Hold a small tilting camera off the sloped nose of a teaching robot. Datum is the middle of the slope's face: x down the slope, y across, z square out from it. Two M3 screws at y ±7.5 go through the slope. The tilt axis runs along y at x 9.2, z 21.8.

The camera hangs in a fork whose ears are 47.8 apart inside; its front plate swings round the axis with its inner face 9 mm away. On each side an M3 thumb screw comes in through the ear and must find a thread here. It pulls with 200 N and is loosened and tightened by fingers alone, many times a term. The camera and its fork weigh about 25 g, and people will push on its lens. Quantity is 2,000 a year, indoors.

Two pivots facing outwards and one flat seat make a U, laser-cut and folded from 2 mm 5052-H32 aluminium. It is 47 wide outside, so the fork has 0.4 mm of play a side. The thumb screws close that by drawing the sides out against the ears.

The thread can't be in the sheet: 2 mm of soft aluminium would wear out under fingers. Each side has a 4.2 mm hole for a steel M3 clinch nut instead. Both holes are drilled in line after folding, so the pivots share one axis.

The sides taper from the 15 mm base to round ends of 7 mm radius. That leaves 2 mm to the swinging front plate and 4.9 mm of metal round each nut's hole. The base has two 3.2 mm holes for its screws. The arm is anodised black.

CAD program (build123d, mm):

```python
"""Camera arm. A U on the front slope; origin on the slope between its two screws."""

import math
from build123d import *

SHEET, BEND_R = 2, 2
M3_CLEAR = 3.2
CLINCH_HOLE = 4.2
MID_X, DECK_Z = -19, 53  # middle of the deck's top face
CHASSIS_L = 131
SKIRT_L = 107
RELIEF_W = 1.5
SLOPE = 45
SLOPE_SETBACK = (BEND_R + SHEET) * math.tan(math.radians(SLOPE / 2))
SLOPE_X = SKIRT_L / 2 + RELIEF_W + SLOPE_SETBACK  # where deck and slope meet
SLOPE_RUN = CHASSIS_L / 2 - SLOPE_X
PIVOT_X = 64
PIVOT_Z = 57.5
ARM_W, ARM_BASE_L, ARM_END_R, ARM_SCREW_Y = 47, 15, 7, 7.5
ARM_PLACE, SENSOR_PLACE = [Pos(MID_X + i * (SLOPE_X + SLOPE_RUN / 2), 0, DECK_Z - SLOPE_RUN / 2) * Rot(0, i * SLOPE, 0) for i in (1, -1)]
ARM_PIVOT = (ARM_PLACE.inverse() * Pos(PIVOT_X, 0, PIVOT_Z)).position
CUT, KEEP = Mode.SUBTRACT, Mode.INTERSECT


def polar(r, degrees):
    return r * math.cos(math.radians(degrees)), r * math.sin(math.radians(degrees))


def rods(d, start, end, at=((0, 0),), on=Plane.XY, mode=Mode.ADD, draft=0):
    """Bosses or holes square to a plane; with draft they are d across at start and narrow toward end."""
    length, way = abs(end - start), Rot(0 if end > start else 180, 0, 0)
    with Locations(*[on.location * Pos(u, v, start) * way for u, v in at]):
        if draft:
            Cone(d / 2, d / 2 - length * math.tan(math.radians(draft)), length, align=(Align.CENTER, Align.CENTER, Align.MIN), mode=mode)
        else:
            Cylinder(d / 2, length, align=(Align.CENTER, Align.CENTER, Align.MIN), mode=mode)


def outline(*corners, on=Plane.XY):
    """A closed sketch through corners (u, v) or (u, v, radius)."""
    area = sum(a[0] * b[1] - b[0] * a[1] for a, b in zip(corners, corners[1:] + corners[:1]))
    with BuildSketch(on) as sketch:
        Polygon(*[c[:2] for c in corners[:: 1 if area > 0 else -1]], align=None)
        for u, v, radius in (c for c in corners if len(c) > 2):
            fillet(sketch.vertices().sort_by_distance((u, v, 0))[0], radius)
    return sketch.sketch


def bent_section(*middle, on):
    """The section of a bent sheet whose middle plane runs through these corners."""
    ways = [(Vector(b) - Vector(a)).normalized() for a, b in zip(middle, middle[1:])]
    sides = {1: [], -1: []}
    for corner, before, after in zip(middle, ways[:1] + ways, ways + ways[-1:]):
        mitre = Vector(-before.Y - after.Y, before.X + after.X) / (1 + before.dot(after)) * SHEET / 2
        turn = before.cross(after).Z
        for side, corners in sides.items():
            point = Vector(corner) + mitre * side
            corners.append((point.X, point.Y) + ((BEND_R + SHEET * (turn * side < 0),) if abs(turn) > 0.01 else ()))
    return outline(*sides[1], *sides[-1][::-1], on=on)


ALONG_Y = Plane((0, 0, 0), x_dir=(0, 0, 1), z_dir=(0, 1, 0))  # u is z, v is x


def arm_side(on=Plane.XY):
    """One side of the camera arm: square through the bend, then tapering to the round end at the pivot."""
    rise = BEND_R + SHEET + 0.5
    with BuildSketch(on) as side:
        with BuildLine():
            touch = []
            for way in (1, -1):
                reach = Vector(way * ARM_BASE_L / 2 - ARM_PIVOT.X, rise - ARM_PIVOT.Z)
                turn = math.degrees(math.atan2(reach.Y, reach.X) + way * math.acos(ARM_END_R / reach.length))
                touch.append(Vector(ARM_PIVOT.X, ARM_PIVOT.Z) + Vector(polar(ARM_END_R, turn)))
            Polyline(touch[1], (-ARM_BASE_L / 2, rise), (-ARM_BASE_L / 2, 0), (ARM_BASE_L / 2, 0), (ARM_BASE_L / 2, rise), touch[0])
            ThreePointArc(touch[0], (ARM_PIVOT.X, ARM_PIVOT.Z + ARM_END_R), touch[1])
        make_face()
    return side.sketch


y, top = (ARM_W - SHEET) / 2, ARM_PIVOT.Z + ARM_END_R + 1
with BuildPart() as arm:
    extrude(bent_section((-y, top), (-y, SHEET / 2), (y, SHEET / 2), (y, top), on=Plane.YZ), ARM_BASE_L + ARM_END_R, both=True)
    extrude(arm_side(Plane.XZ), ARM_W, both=True, mode=KEEP)
    rods(M3_CLEAR, 0, SHEET, [(0, -ARM_SCREW_Y), (0, ARM_SCREW_Y)], mode=CUT)
    rods(CLINCH_HOLE, -ARM_W, ARM_W, [(ARM_PIVOT.Z, ARM_PIVOT.X)], ALONG_Y, CUT)  # for the thumb screws' clinch nuts

result = arm.part
```
